Background: a robot's plastic front and rear covers meet at its flanks. This piece ties them to two upright posts and also props the front cover's face. 300 a year, indoors.

Datum: in the seam's plane, midway between the flanks and 136 mm up from the covers' lower edge; x across, y rearward, z up the posts.
- Posts: front faces at y = 26, centred at x = ±80. M5 nuts at z = -16; 4 mm pins, 4 mm proud, at z = -26 set the height.
- Covers: M4 screws at each flank, y = ±13, z = -16. The covers' inner sides lie 221.4 mm from the centre there and flare out 3° downward. Rubber pads, 42 x 16 mm and squeezed to 2.7 mm, go between.
- Face: its inner side passes y = -183.5 at z = -14.7 and leans back 13° from the posts. Two such pads, squeezed to 2.7 mm, bear on it at x = ±30.
- A lit recess starts 14.8 mm below the pads' centres at x = ±55.
- Push on the face: 100 N.

Posts, flanks and face lie in four directions, and one folded sheet can reach them all without a weld. It is cut by laser from 2 mm mild steel, bent on a brake and zinc plated.

The web is 44 mm deep. A 32 mm lip turns down against the posts, with relief slots at the ends of its bend. Its pin slots are 7 x 4.2 mm: tight in height, loose sideways, so two posts slightly off pitch still fit. At each end a tab bent 87° follows the covers' flare and takes two clinch nuts.

A 110 mm wide arm runs forward and ends in a lip bent 77°, parallel to the face. A 100 N push puts about 5.1 N m into the arm's root. With a section modulus of 73 mm³ that is 70 MPa, well under the steel's 235. The lip ends 10 mm below the pads' centres, clear of the lit recess.

The part in build123d (millimetres):

```python
"""Lower crossbar."""

import math
from collections import namedtuple
from build123d import *

WALL = 4  # formed ABS
DRAFT = 2.6  # of both covers, at their seam
SEAM_TILT = 7  # the covers' seam leans back
SHELL_Z = 224
Skin = namedtuple("Skin", "rows side tilt")
FRONT_SHELL = Skin((
    (190, 231, 213, 2.35), (224, 231, 214, 2.4), (280, 229, 216, 2.65), (345, 226, 228, 3.1), (400, 222, 240, 3.3),
    (480, 217, 255, 3.5), (580, 212, 272, 3.6), (700, 208, 272, 3.6), (800, 204, 245, 3.6), (880, 198, 205, 3.4),
    (940, 187, 167, 3.2), (985, 169, 131, 2.9), (1020, 139, 96, 2.6), (1045, 102, 64, 2.4), (1060, 67, 38, 2.3),
    (1071, 10, 5, 2.25)), -1, SEAM_TILT)
REAR_SHELL = Skin((
    (190, 231, 273, 2.25), (224, 231, 268, 2.25), (280, 229, 259, 2.25), (345, 226, 247, 2.3), (400, 222, 236, 2.3),
    (480, 217, 220, 2.35), (580, 212, 199, 2.4), (700, 208, 174, 2.4), (800, 204, 153, 2.4), (880, 198, 136, 2.4),
    (940, 187, 120, 2.35), (985, 169, 103, 2.3), (1020, 139, 81, 2.3), (1045, 102, 58, 2.25), (1060, 67, 38, 2.25),
    (1071, 10, 5, 2.25)), 1, SEAM_TILT)
PANEL_TILT = 20
PANEL = Plane((0, -63, 671), (1, 0, 0), (0, -math.cos(math.radians(PANEL_TILT)), math.sin(math.radians(PANEL_TILT))))
RECESS = 2
SEAM = Plane((0, 0, SHELL_Z), (1, 0, 0), (0, -math.cos(math.radians(SEAM_TILT)), math.sin(math.radians(SEAM_TILT))))


def row_at(rows, share):
    """The row at that share of the way up, on a smooth curve through the given rows."""
    run = [0]
    for low, high in zip(rows, rows[1:]):
        run.append(run[-1] + math.dist(low[:2], high[:2]))
    rates = [[(b - a) / (end - start) for a, b in zip(low, high)] for low, high, start, end in zip(rows, rows[1:], run, run[1:])]
    slopes = [rates[0]]
    for k in range(1, len(rows) - 1):
        weight = (run[k + 1] - run[k]) / (run[k + 1] - run[k - 1])
        slopes.append([a * weight + b * (1 - weight) for a, b in zip(rates[k - 1], rates[k])])
    slopes.append(rates[-1])
    k = min(max(sum(start <= share * run[-1] for start in run) - 1, 0), len(rows) - 2)
    step = run[k + 1] - run[k]
    t = (share * run[-1] - run[k]) / step
    return [(1 + 2 * t) * (1 - t) ** 2 * a + t * (1 - t) ** 2 * step * p + t * t * (3 - 2 * t) * b + t * t * (t - 1) * step * q
            for a, b, p, q in zip(rows[k], rows[k + 1], slopes[k], slopes[k + 1])]


def crown(skin, share):
    """How much of the draft falls upright: none on the flanks, all at the top of the dome."""
    return share ** 8 if skin.tilt else 0


def skin_point(skin, share, turn):
    """A point of the outer skin; turn runs from 0 at the seam on the +x side to 180 at that on the -x side."""
    z, half, reach, fullness = row_at(skin.rows, share)
    across, out = math.cos(math.radians(turn)), math.sin(math.radians(turn))
    radius = (abs(across) ** fullness + abs(out) ** fullness) ** (-1 / fullness)
    y = reach * radius * out
    lean = y * math.tan(math.radians(DRAFT))
    seam = (z - SHELL_Z) * math.tan(math.radians(skin.tilt))
    return Vector((half - lean) * radius * across, seam + skin.side * y, z - lean * crown(skin, share))


def bisect(rising, low, high):
    for _ in range(30):
        middle = (low + high) / 2
        low, high = (low, middle) if rising(middle) > 0 else (middle, high)
    return low


CLEAR = {3: 3.4, 4: 4.5, 5: 5.5, 6: 6.6}  # ISO 273 clearance holes
CLINCH_HOLE = 5.4
SHEET_T = 2
MAST_X = 80
MAST_BACK = 46
PROFILE = (20, 40)
MAST_FRONT = MAST_BACK - PROFILE[1] / 2
CROSSBAR_UP, CROSSBAR_LIP, CROSSBAR_SCREW, CROSSBAR_PIN = (136, 360, 690), 32, 14, 24
PIN_SLOT = (7, 4.2)
TAB_W, TAB_L, TAB_SCREW, TAB_TAPERS = 44, 24, 14, dict(zip(CROSSBAR_UP, (3, 3, 8)))
PAD_T = 3
PAD_SQUEEZE = 0.3
PAD_HOLES = 26
PROP_W = 110
FLANKS = [Rot(0, 0, 0), Rot(0, 0, 180)]  # left and right


def on_seam(x, up, back):
    return SEAM.from_local_coords((x, up, -back))


def holes(points, diameter):
    """Round openings in the sketch in hand."""
    add([Pos(*point) * Face(Wire.make_circle(diameter / 2)) for point in points], mode=Mode.SUBTRACT)


def after_bend(start, angle, thickness):
    """The plane of a flange's inner face. start lies on the sheet's inner face: x along the bend, y off the edge, z into the fold."""
    fold = start.location * Pos(0, 0, thickness) * Rot(angle, 0, 0) * Pos(0, 0, -thickness)
    return Plane(fold)


def bend(start, width, angle, thickness):
    """Adds a bend of one thickness inside radius to the piece in hand, and gives the plane of its flange."""
    edge = Face(Wire.make_polygon([(-width / 2, 0, 0), (width / 2, 0, 0), (width / 2, 0, -thickness), (-width / 2, 0, -thickness)]))
    add(start.location * Solid.revolve(edge, angle, Axis((0, 0, thickness), (1, 0, 0))))
    return after_bend(start, angle, thickness)


def flank_x(skin, z):
    """Half the body's width at a cover screw, beside the seam."""
    share = bisect(lambda s: row_at(skin.rows, s)[0] - z, 0, 1)
    seam = skin_point(skin, share, 0).Y
    return skin_point(skin, share, bisect(lambda t: abs(skin_point(skin, share, t).Y - seam) - PAD_HOLES / 2, 0, 90)).X


def tab_x(front, rear, z):
    """Where a tab's outer face lies, under the cover and its squeezed pad."""
    return round((flank_x(front, z) + flank_x(rear, z)) / 2 - WALL - PAD_T + PAD_SQUEEZE, 1)


def crossbar_tab(up):
    """The start of the bend at a crossbar's +x end; the bar's underside is z = 0 and its tabs hang down."""
    start = Plane((0, 0, 0), (0, 1, 0), (0, 0, -1))
    screw = after_bend(start, 90 - TAB_TAPERS[up], SHEET_T).from_local_coords((0, TAB_SCREW, -SHEET_T))
    return Plane((tab_x(FRONT_SHELL, REAR_SHELL, on_seam(0, up + screw.Z, 0).Z) - screw.X, 0, 0), start.x_dir, start.z_dir)


def prop_tab():
    """The start of the bend at the end of the lower crossbar's arm; its lip lies behind the front shell's face, with squeezed pads between."""
    start = Plane((0, 0, 0), (1, 0, 0), (0, 0, -1))
    lip = CROSSBARS[0] * pad_place(after_bend(start, FACE_ANGLE, SHEET_T), TAB_SCREW)
    short = FACE_BACK - PAD_T + PAD_SQUEEZE - PANEL.to_local_coords(lip.position).Z
    return Plane((0, -round(short / math.sin(math.radians(FACE_ANGLE)), 1), 0), start.x_dir, start.z_dir)


def pad_place(flange, down, thickness=SHEET_T):
    """On the tab's outer face, with z pointing out."""
    return flange.location * Pos(0, down, -thickness) * Rot(0, 180, 0)


FACE_BACK, FACE_ANGLE = -RECESS - WALL, 90 - PANEL_TILT + SEAM_TILT  # the shell behind the panel; a bend that brings a flange parallel to it
CROSSBARS = [Pos(on_seam(0, up, 0)) * Rot(-SEAM_TILT, 0, 0) for up in CROSSBAR_UP]
up = CROSSBAR_UP[0]
prop = prop_tab()

start, back = crossbar_tab(up), MAST_FRONT - 2 * SHEET_T
lip_l = 2 * round(start.origin.X - 20)
with BuildPart() as bar:
    with BuildSketch():
        Rectangle(2 * start.origin.X, TAB_W)
        with Locations((-lip_l / 2 - 1.5, back), (lip_l / 2 + 1.5, back)):
            SlotOverall(8, 3, rotation=90, mode=Mode.SUBTRACT)
        if prop:
            Rectangle(PROP_W, -prop.origin.Y, align=(Align.CENTER, Align.MAX))
    extrude(amount=SHEET_T)
    if prop:
        with BuildSketch(bend(prop, PROP_W, FACE_ANGLE, SHEET_T)) as lip:
            Rectangle(PROP_W, TAB_L, align=(Align.CENTER, Align.MIN))
            fillet(lip.vertices().group_by(Axis.Y)[-1], 4)
        extrude(amount=-SHEET_T)
    with BuildSketch(bend(Plane((0, back, 0), (-1, 0, 0), (0, 0, -1)), lip_l, 90, SHEET_T)) as lip:
        Rectangle(lip_l, CROSSBAR_LIP, align=(Align.CENTER, Align.MIN))
        fillet(lip.vertices().group_by(Axis.Y)[-1], 4)
        holes([(-MAST_X, CROSSBAR_SCREW), (MAST_X, CROSSBAR_SCREW)], CLEAR[5])
        with Locations((-MAST_X, CROSSBAR_PIN), (MAST_X, CROSSBAR_PIN)):
            SlotOverall(*PIN_SLOT, mode=Mode.SUBTRACT)
    extrude(amount=-SHEET_T)
    for flank in FLANKS:
        with BuildSketch(bend(Plane(flank * start.location), TAB_W, 90 - TAB_TAPERS[up], SHEET_T)) as tab:
            Rectangle(TAB_W, TAB_L, align=(Align.CENTER, Align.MIN))
            fillet(tab.vertices().group_by(Axis.Y)[-1], 4)
            holes([(-PAD_HOLES / 2, TAB_SCREW), (PAD_HOLES / 2, TAB_SCREW)], CLINCH_HOLE)
        extrude(amount=-SHEET_T)

result = bar.part
```
